This piece closes the rear of a spray gun's air valve at 2 bar and lets the valve's stem slide out through it. Distances are in mm ahead of the guide screw's front face, on which the piece rests.

- Body bore: 14.5 from 2.3 to 7.1, wider on either side
- Valve sleeve: ends at 8.7, 12.44 outside; its end ring is 10.2 to 11.8. It needs 0.2 of float and must pull apart for service
- Valve spring: 9.5 across, rear end at 6.5, up to 25 N
- Stem tail: 4.94 across, ends at 3, slides back 5
- Needle collar: 6.5 across, front face at 1.5, slides back
- Guide screw: M16, bore 10
- A hard trigger pull drives the sleeve back with 230 N
- No air may leak along the stem or the bore
- 8,000 a year

Two seals and a sliding shaft meet in one short piece. I turn it from free-cutting brass, which runs well against the stem, 14.4 mm across and 11 mm long.

The front is a skirt 2.5 mm deep, bored 12.5 mm, that slips over the sleeve. Its floor stands 0.2 mm behind the sleeve's end, which gives the float. The trigger's 230 N lands there on about 28 mm², or 8 MPa. Next comes a 10.2 mm pocket for the spring.

An outer groove with a 12 mm floor holds a 12 x 1.6 O-ring, squeezed by 22% in the straight part of the body's bore. An inner groove of 6.6 mm holds a 4.8 x 1 ring on the stem, squeezed by about 17% to keep drag low. The stem runs in a 5 mm bore.

At the rear a 7.5 mm recess, 3 mm deep, clears the needle's collar.

The model, in CadQuery:

```python
"""Valve end cap. X runs to the rear from the skirt's front edge, which lies 11 mm ahead of the guide screw's front face.

VALVE_X, GUIDE_FACE_X, END_X and GUIDE_X are places on the gun, measured back from the nozzle's tip.
"""

import cadquery as cq

BREAK = 0.3
VALVE_X = 77.5  # front of the valve boss, behind the trigger
GUIDE_FACE_X = 131
LAND_BORE = 14.5
# glands: an O-ring's bore and cord, its groove's width
LARGE_GLAND = (12, 1.6, 2.15)
TAIL_GLAND = (4.8, 1, 1.5)
TAIL_GROOVE_D = 6.6
SLEEVE_L = 38.3
SLEEVE_PLAY = 0.1
SLEEVE_FLOAT = 0.2
SLEEVE_NECKS = (11, 12.5)
LAND_D = LAND_BORE - SLEEVE_PLAY
SLEEVE_ROOM_D = 10.2
END_SKIRT, END_POCKET_X, END_GLANDS, END_ROOM_X, END_ROOM_D = 2.5, 4.5, (5.2, 5.5), 8, 7.5  # glands: outer, inner
TAIL_BORE = 5
GUIDE_HEX_X = (6.5, 13.5)
END_X, GUIDE_X = VALVE_X + SLEEVE_L + SLEEVE_FLOAT - END_SKIRT, GUIDE_FACE_X - GUIDE_HEX_X[0]
END_L = GUIDE_X - END_X


def shank(d, start, end):
    """A cylinder along X."""
    return cq.Workplane("YZ", origin=(start, 0, 0)).circle(d / 2).extrude(end - start)


def gland(sizes, start):
    """The groove of an O-ring."""
    d, cord, width = sizes
    return shank(d + 4 * cord, start, start + width).cut(shank(d, start, start + width))


cap = (
    shank(LAND_D, 0, END_L)
    .faces(">X")
    .chamfer(BREAK)
    .cut(gland(LARGE_GLAND, END_GLANDS[0]))
    .cut(shank(SLEEVE_NECKS[1], 0, END_SKIRT))
    .cut(shank(SLEEVE_ROOM_D, 0, END_POCKET_X))
    .cut(shank(TAIL_BORE, 0, END_L))
    .cut(shank(TAIL_GROOVE_D, END_GLANDS[1], END_GLANDS[1] + TAIL_GLAND[2]))
    .cut(shank(END_ROOM_D, END_ROOM_X, END_L))
)

result = cap
```
